This gear tilts the work cradle of a pipe welding machine through 96 degrees. It meshes with a pinion of module 4 with 18 teeth and a 44 mm face, at a centre distance of 144 mm. It sits on the end of the cradle's trunnion, which is turned to 55 mm and has four flats, 43.94 mm across and 39.8 mm long. An M10 screw with a 70 mm washer clamps it endwise. The drive gives 1,500 N·m at the cradle and 1,900 N·m at peak, at under one turn a minute, with grease. 60 machines a year.

Centre distance and pinion fix 54 teeth. At the 108 mm pitch radius the peak is 17.6 kN on a tooth. Over a 40 mm face that bends the root at roughly 270 MPa, so I take 42CrMo4, round the roots to 1.2 mm and harden the teeth by induction. The hub stays soft.

The gear drives through a 44 mm square hole. A key on a 55 mm shaft would carry 69 kN on 172 mm² of flank, about 400 MPa; the four flats see about 130 MPa at their edges. The hole's corners have 5 mm radii, which ease the notch and still clear the round corners of the shaft. At 40 mm the gear is 0.2 mm longer than the flats, so the washer clamps the gear and not the shaft.

It is turned with a round pilot bore, broached square and hobbed.

CAD program (build123d, mm):

```python
"""Tilt gear."""

import math
from functools import cache
from build123d import *

PZ = (0, 0, 1)
ADD, CUT = Mode.ADD, Mode.SUBTRACT
GEAR_SQUARE = 44
GEAR_SQUARE_R = 5
MODULE = 4
TILT_TEETH = 54
TILT_GEAR_W = 40
TILT_ROOT_R = 1.2
BACKLASH = 0.15


def both(size):
    return (-size / 2, size / 2)


def outline(points, radius=0, plane=Plane.XY, corners=None):
    with BuildSketch(plane) as sketch:
        Polygon(*points, align=None)
        if radius:
            fillet([v for v in sketch.vertices() if corners is None or any(math.dist((v.X, v.Y), points[k]) < 1e-3 for k in corners)], radius)
    return sketch.sketch


def prism(points, z, radius=0, plane=Plane.XY, corners=None, mode=ADD):
    extrude(outline(points, radius, plane.offset(z[0]), corners), z[1] - z[0], dir=plane.z_dir, mode=mode)


def slab(x, y, z, radius=0, plane=Plane.XY, mode=ADD):
    prism([(x[0], y[0]), (x[1], y[0]), (x[1], y[1]), (x[0], y[1])], z, radius, plane, mode=mode)


def teeth(module, count, z):
    """An involute spur wheel of 20 degrees with a tooth on +X."""
    pitch, pressure = module * count / 2, math.radians(20)
    base, tip, root = pitch * math.cos(pressure), pitch + module, pitch - 1.25 * module
    involute = lambda a: math.tan(a) - a
    half = lambda r: (math.pi * module / 2 - BACKLASH) / (2 * pitch) + involute(pressure) - involute(math.acos(min(base / r, 1)))
    at = lambda r, a: (r * math.cos(a), r * math.sin(a), z[0])
    low, step, edges = max(base, root), 2 * math.pi / count, []
    radii, blend = (low, (low + tip) / 2, tip), 0.45 * module * (low > root)
    foot = half(low) + 0.78 * blend / root
    for a in (k * step for k in range(count)):
        for side in (-1, 1):
            edges.append(Edge.make_three_point_arc(*[at(r, a + side * half(r)) for r in radii]))
            if blend:
                flank = lambda up, out: at(root + up * blend, a + side * (half(low) + out * blend / root))
                edges += [Edge.make_three_point_arc(flank(0, 0.78), flank(0.33, 0.27), flank(1, 0)), Edge.make_line(flank(1, 0), at(low, a + side * half(low)))]
        edges.append(Edge.make_three_point_arc(*[at(tip, a + side * half(tip)) for side in (-1, 0, 1)]))
        edges.append(Edge.make_three_point_arc(at(root, a + foot), at(root, a + step / 2), at(root, a + step - foot)))
    extrude(Face(Wire(edges)), z[1] - z[0], dir=PZ)


@cache
def make_tilt_gear():
    with BuildPart() as p:
        teeth(MODULE, TILT_TEETH, (0, TILT_GEAR_W))
        fillet(p.edges().filter_by(Axis.Z).sort_by_distance((0, 0, 0))[:2 * TILT_TEETH], TILT_ROOT_R)
        slab(both(GEAR_SQUARE), both(GEAR_SQUARE), (0, TILT_GEAR_W), GEAR_SQUARE_R, mode=CUT)
    return p.part


result = make_tilt_gear()
```
